A robot's lower door slides up to open. When it is shut, a bolt on the fixed frame has to stop it, and the door needs something for the bolt to catch. That is this part.

Origin in the middle of the door's lower rail carriage, on the outer face of the door bracket that lies over it; y rearward, z up. Four M3 screws, 20 × 20 mm apart, go through the bracket into the carriage and can hold your part too.

The bolt is 10 mm square, chamfered 0.5 mm round its tip, and moves along y. Shut, its tip is at y 51.5 and its underside at z -3.7. It covers 3 mm outward from the bracket's face. Its housing begins at y 59. Whenever the door moves, the bolt is drawn back 7 mm, to y 58.5. A fixed guard bar stands ahead, with its rear face at y -14.5.

Someone may heave the door upward with 400 N. The door must shut without rubbing on the bolt. One per robot, 1,000 a year.

The bolt overlaps the bracket's outer side by 3 mm, so a flat 3 mm steel plate on that side fills the whole overlap. No bend is needed: it is laser-cut, tumbled and zinc plated.

The nose passes 1 mm under the bolt and ends 1.5 mm before the housing, which leaves 1 mm to the drawn-back bolt as the door moves. Between the rounded edges the bolt bears on 4.5 mm of it, so 400 N presses with 400/(4.5 × 3) = 30 MPa.

From the nose the plate widens to 32 mm at the carriage. At the rear pair of screw holes the lever is 44.5 mm: 17,800 N mm over 383 mm³ is 46 MPa, a fifth of the steel's yield.

The guard bar limits the front edge to y -13.5. Closed holes for the front screws would leave a rim of only 1.8 mm, so these are open slots; they still take the upward load. The rear screws carry most, about 400 × 64.5/20/2 = 645 N each.

CAD program (CadQuery, mm):

```python
"""Lock tongue. Origin on the middle of the lower door's bottom left carriage, under whose screws it lies; the nose reaches under the bolt. The front screws sit in open slots.
x points inward, to the robot's middle: the plate's outer face is at x 0, and the bracket's face at x 3."""

import cadquery as cq

SIDES = (1, -1)
CLEAR = {3: 3.4, 4: 4.5, 5: 5.5, 6: 6.6, 8: 9}
BOLT_W = 10
RAIL_L = 600
RAIL_PITCH = 25
RAIL_Z = 292.5
RAIL_HOLES = [RAIL_Z + RAIL_PITCH / 2 + k * RAIL_PITCH for k in range(RAIL_L // RAIL_PITCH)]
CARRIAGE_W = 27
CARRIAGE_L = 45.4
CARRIAGE_PITCH = 20
BRACKET_H = 223
STOP_D = 12
CARRIAGE_Z = (BRACKET_H - CARRIAGE_L) / 2
DOORS = ("lower", "upper")
RAIL_Y = {"lower": -150, "upper": -50}
STOP_Z = {"lower": (RAIL_HOLES[0], RAIL_HOLES[20]), "upper": (RAIL_HOLES[2], RAIL_HOLES[23])}
BRACKET_Z = {"lower": STOP_Z["lower"][0] + (STOP_D + BRACKET_H) / 2, "upper": STOP_Z["upper"][1] - (STOP_D + BRACKET_H) / 2}
BRACKET_BACK = {door: RAIL_Y[door] + CARRIAGE_W / 2 + 2 for door in DOORS}
BOLT_PLAY, LOCK_GAP, BRACKET_NOTCH_Z, LOCK_TONGUE_T, LOCK_TONGUE_H = 1, 1.5, 42, 3, 32
DOOR_LOCK_AT = {"lower": (-91, 335), "upper": (BRACKET_BACK["upper"] + LOCK_GAP, BRACKET_Z["upper"] + BRACKET_NOTCH_Z)}
LOCK_TONGUE_Z = BRACKET_Z["lower"] - CARRIAGE_Z


y, z = DOOR_LOCK_AT["lower"]
front, half, end, nose = -CARRIAGE_W / 2, LOCK_TONGUE_H / 2, y - LOCK_GAP - RAIL_Y["lower"], z - BOLT_W / 2 - BOLT_PLAY - LOCK_TONGUE_Z

tongue = (
    cq.Workplane("YZ")
    .polyline([(front, -half), (end, -half), (end, nose), (end - BOLT_W, nose), (half, half), (front, half)])
    .close()
    .extrude(LOCK_TONGUE_T)
    .edges("|X")
    .fillet(1)
)
holes = (
    cq.Workplane("YZ")
    .pushPoints([(CARRIAGE_PITCH / 2, k * CARRIAGE_PITCH / 2) for k in SIDES])
    .circle(CLEAR[3] / 2)
    .extrude(LOCK_TONGUE_T)
)
slots = (
    cq.Workplane("YZ")
    .pushPoints([(-CARRIAGE_PITCH, k * CARRIAGE_PITCH / 2) for k in SIDES])
    .slot2D(CARRIAGE_PITCH + CLEAR[3], CLEAR[3])
    .extrude(LOCK_TONGUE_T)
)

result = tongue.cut(holes).cut(slots)
```
